This is the rear half of the shell round a camera's turning fork; a front half meets it on the plane of the pan axis. Measured from the pan axis and down from the camera's mounting face, the fork's round top turns in a 128 mm opening 42.5 to 45 mm down. The barrel, 74 mm across, tilts on an axis 128 mm down, and its tail sweeps a 48.2 mm radius. Bearings 21 mm across reach in to 40.6 mm from the pan axis, a belt wheel of 22.8 mm radius reaches out to 55 mm, and a motor between the arms reaches 72.3 mm down. The metal frame offers two M3 threads 36 mm behind the axis, 10 mm to each side, 48.5 mm down. It takes only knocks and wiping; 400 a year.

At 400 a year a mould pays, and it gives thin walls that follow the mechanism. I use flame-retardant PC-ABS with 2.5 mm walls, open toward the front half so that the part leaves the mould in that direction.

The arms are 27 mm deep. Less the wall that leaves 24.5 mm, just past the belt wheel's 22.8 mm. Their inner faces stand 38.5 mm from the pan axis, 1.5 mm clear of the barrel, and have 1° of draft. Half-round cut-outs of 22 mm pass the bearings.

The bridge's underside lies 76.5 mm down: below the motor, and 3 mm above the tail's sweep. The top is 126 mm across, which leaves 1 mm of gap in its opening.

Two wells lead the M3 screws in to the frame, so their heads sit deep and out of sight. Pins in the cavity form them.

The part in CadQuery (millimetres):

```python
"""Yoke rear. Origin on the pan axis in the camera's mounting face, z up. Drawn half a turn about that axis from its place, so -y, named FRONT here, is the camera's rear."""

import math
import cadquery as cq

SHELL_WALL = 2.5
YOKE_R = 63
YOKE_TOP = -39
YOKE_GAP = 38.5
TILT_Z = -128
BEARING_HOLE = 22
YOKE_REAR = [(-64, -47), (-27, -60.5, 4), (-27, -159, 4), (0, -160)]
BRIDGE_REAR = [(-64, -46.5), (-42, -68, 10), (-22, -76, 10), (0, -76.5)]
FRAME_TAB_Y = 36
FRAME_TAB_Z = -48.5
FRONT = (0, -1, 0)
SIDES = (-1, 1)


def cos(angle):
    return math.cos(math.radians(angle))


def tan(angle):
    return math.tan(math.radians(angle))


def corner(points, k, closed=True):
    """A corner, its radius, the directions into and out of it, and its turn to the left in degrees."""
    p = cq.Vector(*points[k][:2])
    into = (p - cq.Vector(*points[k - 1][:2])).normalized() if closed or k else None
    out = (cq.Vector(*points[(k + 1) % len(points)][:2]) - p).normalized() if closed or k < len(points) - 1 else into
    into = out if into is None else into
    return p, points[k][2] if len(points[k]) > 2 else 0, into, out, math.degrees(math.atan2(into.cross(out).z, into.dot(out)))


def inset(points, by):
    """The open line moved inward (to its left); the radii follow."""
    moved = []
    for k in range(len(points)):
        p, r, into, out, turn = corner(points, k, False)
        q = p + cq.Vector(0, 0, 1).cross(into + out).normalized() * (by / cos(turn / 2))
        moved.append((q.x, q.y, r and max(r - by * math.copysign(1, turn), 0.5)))
    return moved


def outline(points, plane):
    """The lines and arcs of a closed outline that starts at a sharp corner."""
    sketch = cq.Workplane(plane).moveTo(*points[0][:2])
    for k in range(1, len(points)):
        p, r, into, out, turn = corner(points, k)
        back = r * tan(abs(turn) / 2)
        a, b = p - into * back, p + out * back
        sketch = sketch.lineTo(a.x, a.y)
        if r:
            sketch = sketch.tangentArcPoint((b.x, b.y), relative=False)
    return sketch.close()


def flared_peg(p, d, length, draft):
    """A round peg toward FRONT that widens by the draft."""
    return cq.Workplane(obj=cq.Solid.makeCone(d / 2, d / 2 + length * tan(draft), length, cq.Vector(*p), cq.Vector(*FRONT)))


REAR_TAB_SCREWS = [(s * 10, FRAME_TAB_Z) for s in SIDES]


def yoke_form(side, bridge, wall, past=0):
    """Half of the platter and of both arms, from the parting at y = 0 toward -y."""

    def under(line):
        (y0, z0), (y1, z1) = line[-2][:2], line[-1][:2]
        return inset([*line[:-1], (past, z1 + past * (z1 - z0) / (y1 - y0))], wall)

    flare = YOKE_R * tan(1)
    line = under(bridge)
    slope = (line[-1][1] - line[-2][1]) / (line[-1][0] - line[-2][0])
    below_bridge = outline(
        [*line[:-1], (5, line[-1][1] + 5 * slope), (5, -200), (-70, -200), (-70, line[0][1])], "YZ"
    ).extrude(50, both=True)
    gap = (
        cq.Workplane("XY", origin=(0, 0, -200))
        .polyline([
            (-YOKE_GAP - wall - flare, -YOKE_R),
            (YOKE_GAP + wall + flare, -YOKE_R),
            (YOKE_GAP + wall - flare, YOKE_R),
            (-YOKE_GAP - wall + flare, YOKE_R),
        ])
        .close()
        .extrude(200)
        .intersect(below_bridge)
    )

    line = under(side)
    return (
        outline([*line[:-1], (past, line[-1][1]), (past, YOKE_TOP + past), (-70, YOKE_TOP + past)], "YZ")
        .extrude(70, both=True)
        .intersect(cq.Workplane("XY", origin=(0, 0, -200)).circle(YOKE_R - wall).extrude(260))
        .cut(gap)
    )


def yoke_half(side, bridge, screws):
    half = yoke_form(side, bridge, 0).cut(yoke_form(side, bridge, SHELL_WALL, 1))

    # screw bosses, ending within the wall
    within = yoke_form(side, bridge, SHELL_WALL / 2)
    for x, z in screws:
        half = half.union(flared_peg((x, -FRAME_TAB_Y, z), 9.5, 30, 1).intersect(within))

    # tilt bearings
    half = half.cut(
        cq.Workplane("YZ", origin=(0, 0, TILT_Z)).circle(BEARING_HOLE / 2).extrude(YOKE_GAP + 5, both=True)
    )

    # screw holes, with the heads sunk from outside
    for x, z in screws:
        half = half.cut(cq.Workplane("XZ", origin=(x, -FRAME_TAB_Y, z)).circle(3.4 / 2).extrude(2.5))
        half = half.cut(flared_peg((x, -FRAME_TAB_Y - 2.5, z), 6.2, 30, 1))
    return half


result = yoke_half(YOKE_REAR, BRIDGE_REAR, REAR_TAB_SCREWS)
```
